Body of a 190 mm square servo motor. Datum: front joint face z = 0, on the axis; y up.

- Stator: steel, 175 mm diameter, z = 65 to 335, slid in from the rear. A 4 mm notch runs along its underside at x = 7.6, its floor 84.8 mm below the axis.
- Shields: front spigot 171.9, rear spigot 175.9, each 9 mm long; four M10 screws at (±84, ±54) and a 6 mm dowel at (−54, 84) at each end.
- Foot: plane 95 mm below the axis; M10 screws at x = ±54, z = 46, 196, 346; 8 mm dowels at (−54, z 86) and (54, z 306).
- Eyebolts M10 on top: (54, z 26), (−54, z 363).
- M12 flange bolts enter from behind at (±76, ±76).
- Rear joint face at z = 392.
- Peak torque 204 N m; housing up to 100 °C; hosed down.
- 200 a year.

The same section is needed along the whole length, with room for bolts at the corners, so I use a length of extruded 6063-T6. The corner channels leave 12 mm from bolt centre to wall, enough for an M12 head to turn. The lobes beside them hold the M10 threads, 24 mm deep at the ends.

The bores step up toward the rear: 172, 174.9, 176. One chucking cuts all three, and the first step stops the stator. The wall over the stator is 7.5 mm at its thinnest.

The 0.1 mm shrink fit fades after about 52 K, since aluminium outgrows steel by 0.0019 mm per kelvin here. The seat is therefore bonded hot. Four 4 mm holes underneath take pins into the stator's notch; at 204 N m they see 46 MPa in shear. A groove behind the stator takes a snap ring.

The underside is extruded with 1 mm of stock beyond the model and milled true to the bore, because it sets the shaft height. Threads for foot and eyebolts are blind, so water stays out. The four pin holes do break into the bore, so their pins are sealed in with retaining compound, and the foot covers them.

The model, in build123d:

```python
"""Housing, drawn from its front joint face at z = 0.

The stations of stator, pins, snap ring, eyebolts, foot screws and foot dowels count from the motor's flange face, FLANGE_T in front of that.
"""

import math
from build123d import *

PITCH = {3: 0.5, 4: 0.7, 5: 0.8, 6: 1.0, 8: 1.25, 10: 1.5, 16: 2.0}
DRILL_POINT = 140
REAM_STOCK = 0.2
FRAME = 190.0
FACE_HALF = 64.0
CHANNEL_R, EDGE_R = 11.0, 1.5
FLUTES, FLUTE_R = (44.0, 54.0), 1.2
FLANGE_T = 25.0
HOUSING_L = 392.0
LOBE, LOBE_OUT = 54.0, 84.0
SHIELD_SCREWS = [(sx * LOBE_OUT, sy * LOBE) for sx, sy in ((1, 1), (-1, 1), (-1, -1), (1, -1))]
SHIELD_DOWEL = (-LOBE, LOBE_OUT)
SHIELD_DOWEL_D, SHIELD_DOWEL_L = 6.0, 16.0
SHIELD_TAP = 24.0
LOBE_TAP = 16.5
EYEBOLTS = [(LOBE, 51.0, 0), (-LOBE, 388.0, 70)]  # across, station, turn of the ring
FOOT_SCREWS = [(side * LOBE, at) for at in (71.0, 221.0, 371.0) for side in (-1, 1)]
FOOT_DOWELS = [(-LOBE, 111.0), (LOBE, 331.0)]
FOOT_DOWEL_D, FOOT_DOWEL_L = 8.0, 20.0
STATOR_AT = 90.0
STATOR_D = 175.0
STACKS, STACK_L = 3, 90.0
STATOR_L = STACKS * STACK_L
SHRINK = 0.1  # a bonded shrink fit: its epoxy sets hot, so the housing still grips when the motor is hot
SLOTS = 36
SLOT_PITCH = 360 / SLOTS
STATOR_PIN_D, STATOR_PIN_L = 4.0, 10.0
STATOR_PINS = [STATOR_AT + STATOR_L * (k + 0.5) / 4 for k in range(4)]
NOTCH_X = STATOR_D / 2 * math.sin(math.radians(SLOT_PITCH / 2))
SNAP_D = 177.5
SNAP_GROOVE_W = 2.7
SNAP_AT = STATOR_AT + STATOR_L + 0.3
FRONT_SEAT = 172.0
REAR_SEAT = 176.0
STATOR_SEAT = (STATOR_AT - FLANGE_T, STATOR_AT - FLANGE_T + STATOR_L + 7)
HOUSING_BORE = [(FRONT_SEAT, 0, 1), (FRONT_SEAT, STATOR_SEAT[0]), (STATOR_D - SHRINK, STATOR_SEAT[0]), (STATOR_D - SHRINK, STATOR_SEAT[1]),
                (REAR_SEAT, STATOR_SEAT[1] + 2), (REAR_SEAT, HOUSING_L, 1)]
DOWN = (Align.CENTER, Align.CENTER, Align.MAX)


def chamfered(outline):
    """A closed outline as (diameter, z), its chamfers cut."""
    points = []
    for k, (d, z, *chamfer_size) in enumerate(outline):
        if not chamfer_size:
            points.append((d, z))
            continue
        for other in (outline[k - 1], outline[(k + 1) % len(outline)]):
            share = chamfer_size[0] / math.hypot((other[0] - d) / 2, other[1] - z)
            points.append((d + (other[0] - d) * share, z + (other[1] - z) * share))
    return points


def half_section(outside, bore=None):
    """The half section between an outside and a bore, both listed from front to rear."""
    bore = bore or [(0, outside[0][1]), (0, outside[-1][1])]
    with BuildSketch(Plane.XZ) as section:
        with BuildLine():
            Polyline([(d / 2, z) for d, z in chamfered(outside + bore[::-1])], close=True)
        make_face()
    return section.sketch


def ring_section(inner, outer, z, length):
    return half_section([(outer, z), (outer, z + length)], [(inner, z), (inner, z + length)])


def point_depth(diameter):
    return diameter / 2 / math.tan(math.radians(DRILL_POINT / 2))


def blind_hole(diameter, depth, core, core_depth):
    """A hole down from z = 0, with the pilot drill's hole and point under it."""
    with BuildPart() as hole:
        revolve(half_section([(0, -core_depth - point_depth(core)), (core, -core_depth), (core, -depth), (diameter, -depth), (diameter, 0)], [(0, 0)]), Axis.Z)
    return hole.part


def tap_drill_depth(size, depth):
    return depth + 2 * PITCH[size]


def tapped_hole(size, depth):
    return blind_hole(size, depth, size - PITCH[size], tap_drill_depth(size, depth))


def dowel_depth(length):
    return length / 2 + 1.5


def dowel_hole(diameter, length):
    return blind_hole(diameter, dowel_depth(length), diameter - REAM_STOCK, dowel_depth(length) + 0.01)


def on_face(points, z, way=1):
    return [Location(Plane((x, y, z), x_dir=(1, 0, 0), z_dir=(0, 0, way))) for x, y in points]


def on_top(across, z, way=1, height=FRAME / 2):
    return Location(Plane((across, way * height, z), x_dir=(0, 0, 1), z_dir=(0, way, 0)))


def frame_section(fluted=False, relief=0):
    """The square body with a channel at each corner, which lets the flange bolts in. A relief sets its underside back."""
    with BuildSketch() as section:
        Rectangle(FRAME, 2 * FACE_HALF)
        with Locations((0, relief / 2)):
            Rectangle(2 * FACE_HALF, FRAME - relief)
        fillet([v for v in section.vertices() if max(abs(v.X), abs(v.Y)) < FACE_HALF + 1], CHANNEL_R)
        fillet([v for v in section.vertices() if max(abs(v.X), abs(v.Y)) > FRAME / 2 - relief - 0.1], EDGE_R)
        if fluted:
            with PolarLocations(FRAME / 2, 4), Locations([(0, side * flute) for flute in FLUTES for side in (-1, 1)]):
                Circle(FLUTE_R, mode=Mode.SUBTRACT)
    return section.sketch


with BuildPart() as housing:
    extrude(frame_section(fluted=True), HOUSING_L)
    mouths = [(FRAME, 0)] + HOUSING_BORE + [(FRAME, HOUSING_L)]
    revolve(half_section(chamfered(mouths)[1:-1]), Axis.Z, mode=Mode.SUBTRACT)
    for z, way in ((0, -1), (HOUSING_L, 1)):
        with Locations(on_face(SHIELD_SCREWS, z, way)):
            add(tapped_hole(10, SHIELD_TAP), mode=Mode.SUBTRACT)
        with Locations(on_face([SHIELD_DOWEL], z, way)):
            add(dowel_hole(SHIELD_DOWEL_D, SHIELD_DOWEL_L), mode=Mode.SUBTRACT)
    with Locations([on_top(x, at - FLANGE_T) for x, at, _ in EYEBOLTS] + [on_top(x, at - FLANGE_T, -1) for x, at in FOOT_SCREWS]):
        add(tapped_hole(10, LOBE_TAP), mode=Mode.SUBTRACT)
    with Locations([on_top(x, at - FLANGE_T, -1) for x, at in FOOT_DOWELS]):
        add(dowel_hole(FOOT_DOWEL_D, FOOT_DOWEL_L), mode=Mode.SUBTRACT)
    with Locations([on_top(NOTCH_X, at - FLANGE_T, -1) for at in STATOR_PINS]):
        Cylinder(STATOR_PIN_D / 2, STATOR_PIN_L, align=DOWN, mode=Mode.SUBTRACT)
    revolve(ring_section(STATOR_D - 1, SNAP_D, SNAP_AT - FLANGE_T, SNAP_GROOVE_W), Axis.Z, mode=Mode.SUBTRACT)

result = housing.part
```
